Two saddle coils must be placed round a rotor that swings 15 degrees each way, and clocked to the motor's housing. This part does both. Datum: front end of the surrounding steel sleeve, z rearward, x toward the lead exit.

- Sleeve: bore Ø7.8, outside Ø9.78, z = 0 to 17.3, in a housing bore of Ø9.8 that ends in a shoulder at z = 0.
- Coils: Ø6.36 inside, Ø7.64 outside, 16.2 long, centred at z = 9; windows 3.9 x 12.6 with corners of radius 1, facing ±y.
- Rotor inside: Ø4.05.
- Bearing seat: face at z = 18.3, with a keyway 2 wide from x = 3.1 outwards. The Ø5 bearing ring in that face slides axially.
- Housing notch: 2 wide along +x, floor at z = 21.2, beyond radius 5.35.
- Two 0.13 mm leads run rearward at x = 3.5, y = ±0.34.
- Epoxy is poured round the coils from the front; it mustn't run out behind.
- Coils reach 100 °C. 6,000 a year.

It needs insulation, fine shape and stiffness at 100 °C, so I mould it in PA6-GF30. The mould parts through the axis and opens along y, the way the two coil posts point. The posts are 3.7 x 12.4 mm, 0.1 mm clear in the coil windows all round.

The tube is Ø6.2. Its bore is 4.4 mm in the middle, about 0.18 mm clear of the rotor, and widens 0.5 degrees toward each end so that two slides can draw out.

A Ø9.6 flange, 0.8 thick, closes the sleeve's rear against the resin. It stops 0.2 mm short of the bearing seat, and a recess 0.3 deep keeps it off the sliding ring. A small slot lets the leads through. It would let the resin out too, so before the pour non-sag epoxy must stop it round the leads, and a smear of the same must seal the flange to the sleeve. The gate sits on a flat cut 4.35 mm from the axis, where its vestige stays inside the housing's bore.

A tail 1.8 mm wide runs back through the seat's keyway and turns outwards into the housing's notch. It clocks coils, seat and housing together.

The part in OpenSCAD (millimetres):

```openscad
// Coil former. Carries a coil on each post. Its tail keys the bearing seat and, by its foot, the housing's lead notch. The flange's flat takes the gate.

$fn = 96;

END_PLAY = 0.2;  // keeps the moulded former clear of the housing and of the bearing seat
BODY_L = 26.5;
NOSE_WALL = 0.8;
LEAD_DEPTH = 2;
BEARING_W = 2.5;
IRON_BORE = 7.8;
IRON_L = 17.3;
FORMER_D = 6.2;
FORMER_BORE = 4.4;
FLANGE_D = 9.6;
FLANGE_T = 0.8;
DRAFT = 0.5;
GATE_FLAT = 4.35;  // from the axis: a gate vestige of 0.5 clears the housing, and the flange still covers the iron's mouth
RECESS_D = 5.4;
RECESS_DEPTH = 0.3;  // keeps the flange off the sliding outer ring
POST_W = 3.7;
POST_L = 12.4;
POST_R = 1;
TAIL_FROM = 3.9;
TAIL_T = 0.8;
TAIL_W = 1.8;
TAIL_FOOT = 6.8;
FOOT_PLAY = 0.25;
LEAD_HOLE_W = 0.75;
LEAD_HOLE_L = 1.3;
LEAD_HOLE_AT = 3.5;
COIL_L = 16.2;
COIL_PLAY = 0.08;
IRON_Z = NOSE_WALL + BEARING_W;
COIL_MIDDLE = IRON_L - END_PLAY - COIL_L / 2;  // from the iron's front face
EPS = 0.01;

// The former's bore, widening from the middle toward its front and its recessed rear end.
module former_core() {
    rear = IRON_L + FLANGE_T;
    middle = rear / 2;
    r = FORMER_BORE / 2;
    rotate_extrude()
        polygon([
            [0, 0],
            [r + middle * tan(DRAFT), 0],
            [r, middle],
            [r + (middle - RECESS_DEPTH) * tan(DRAFT), rear - RECESS_DEPTH],
            [RECESS_D / 2, rear - RECESS_DEPTH],
            [RECESS_D / 2, rear + EPS],
            [0, rear + EPS]
        ]);
}

// The two posts that stand in the coils' windows.
module posts() {
    intersection() {
        rotate([90, 0, 0])
            linear_extrude(IRON_BORE, center = true)
                translate([0, COIL_MIDDLE])
                    offset(r = POST_R)
                        square([POST_W - 2 * POST_R, POST_L - 2 * POST_R], center = true);
        cylinder(r = IRON_BORE / 2 - COIL_PLAY, h = IRON_L);
    }
}

// The flange, with the flat for the gate.
module flange() {
    translate([0, 0, IRON_L])
        linear_extrude(FLANGE_T)
            difference() {
                circle(d = FLANGE_D);
                translate([-GATE_FLAT - FLANGE_D, -FLANGE_D / 2])
                    square(FLANGE_D);
            }
}

// The way of the coil leads through the former's flange.
module lead_hole() {
    translate([LEAD_HOLE_AT, 0, IRON_L - EPS])
        linear_extrude(FLANGE_T + 2 * EPS)
            hull()
                for (side = [-1, 1])
                    translate([0, side * (LEAD_HOLE_L - LEAD_HOLE_W) / 2])
                        circle(d = LEAD_HOLE_W);
}

foot = BODY_L - LEAD_DEPTH + FOOT_PLAY - IRON_Z;

// The tail and its foot.
module tail() {
    root = IRON_L + FLANGE_T - EPS;
    rotate([90, 0, 0])
        linear_extrude(TAIL_W, center = true)
            polygon([
                [TAIL_FROM, root],
                [TAIL_FROM + TAIL_T, root],
                [TAIL_FROM + TAIL_T, foot],
                [TAIL_FOOT, foot],
                [TAIL_FOOT, foot + TAIL_T],
                [TAIL_FROM, foot + TAIL_T]
            ]);
}

difference() {
    union() {
        posts();
        translate([0, 0, END_PLAY])
            cylinder(d = FORMER_D, h = IRON_L - END_PLAY + EPS);
        flange();
        tail();
    }
    lead_hole();
    former_core();
}
```
